This is the side of a steering fork that carries a wheel's reducer and motor. Datum: the axle, and the wheel's middle plane, which also holds the vertical steering axis.

- The reducer has a 100 mm body and a 130 mm flange with six M8 clearance holes on a 116 circle. The flange seats on the cheek's outer face, 68 from the middle plane.
- The tyre is 200 in diameter and reaches 37.5 from the middle plane.
- The steering gear's flat underside lies 132 above the axle. Screws can go down through it only inside a 160 mm recess round the steering axis.
- A 14 mm motor cable comes down the steering axis and must cross to the motor's side, above the tyre.

The floor is 100 below the axle. The tyre pulls with up to 2 kN along the floor. We build 40 a year, for a dry hall.

A flat plate does this job: S355, 20 thick, laser-cut, then bored, faced on top, tapped and zinc plated. It leaves 10.5 to the tyre. Its lower end is a 70 mm radius round the axle, which keeps 20 mm of metal round the 100 mm bore and 30 mm over the floor. The six M8 threads are in the plate, so the reducer bolts on from outside.

Two M10 threads, 21 deep, enter the top edge 32 each side of the middle. There a 16 mm screw head reaches 74 from the steering axis, inside the recess's 80. The pull of 2 kN × 232 mm = 464 N m puts about 4 kN on the further screw, little for an M10. Two 8 mm dowel holes at ±55 fix the position.

Between the screws, a notch 30 wide and 34 deep with rounded corners lets the cable across, with room for a cushion round it.

The part in CadQuery (millimetres):

```python
"""Motor cheek."""

import cadquery as cq

AXLE_Z = 100
CHEEK_T = 20
CHEEK_W = 140
CHEEK_SCREW_Y, CHEEK_DOWEL_Y, CHEEK_NOTCH = 32, 55, (30, 34)
CHEEK_THREAD = 21
DOWEL_IN = 12
REDUCER_D = 100
REDUCER_PCD = 116
GEAR_Z = 232
PITCH = {3: 0.5, 4: 0.7, 5: 0.8, 6: 1, 8: 1.25, 10: 1.5, 12: 1.75}
BACK = cq.Workplane("XZ", origin=(0, GEAR_Z - AXLE_Z, CHEEK_T / 2))


def sink(body, points, d, depth):
    """Flat-bottomed holes from points of the back face."""
    return body.copyWorkplane(BACK).pushPoints(points).circle(d / 2).cutBlind(depth)


def tap(body, points, d, depth):
    """Blind threads, drilled three pitches deeper."""
    body = sink(body, points, d, depth)
    return sink(body, points, d - PITCH[d], depth + 3 * PITCH[d])


CHEEK_TOP = GEAR_Z - AXLE_Z


def cheek():
    """A fork cheek about the axle; z = 0 is its inner face."""
    return (
        cq.Workplane("XY")
        .moveTo(-CHEEK_W / 2, 0)
        .threePointArc((0, -CHEEK_W / 2), (CHEEK_W / 2, 0))
        .lineTo(CHEEK_W / 2, CHEEK_TOP)
        .lineTo(-CHEEK_W / 2, CHEEK_TOP)
        .close()
        .extrude(CHEEK_T)
    )


def cable_notch():
    """Where the motor cable passes the cheek."""
    return (
        cq.Workplane("XY")
        .box(*CHEEK_NOTCH, CHEEK_T, centered=(True, False, False))
        .edges("|Z and <Y")
        .fillet(10)
        .translate((0, CHEEK_TOP - CHEEK_NOTCH[1], 0))
    )


plate = (
    cheek()
    .faces(">Z")
    .workplane(origin=(0, 0, 0))
    .hole(REDUCER_D)
    .faces(">Z")
    .workplane(origin=(0, 0, 0))
    .polarArray(REDUCER_PCD / 2, 0, 360, 6)
    .hole(8)
)
plate = tap(plate, [(s * CHEEK_SCREW_Y, 0) for s in (-1, 1)], 10, CHEEK_THREAD)
plate = sink(plate, [(s * CHEEK_DOWEL_Y, 0) for s in (-1, 1)], 8, DOWEL_IN)

result = plate.cut(cable_notch())
```
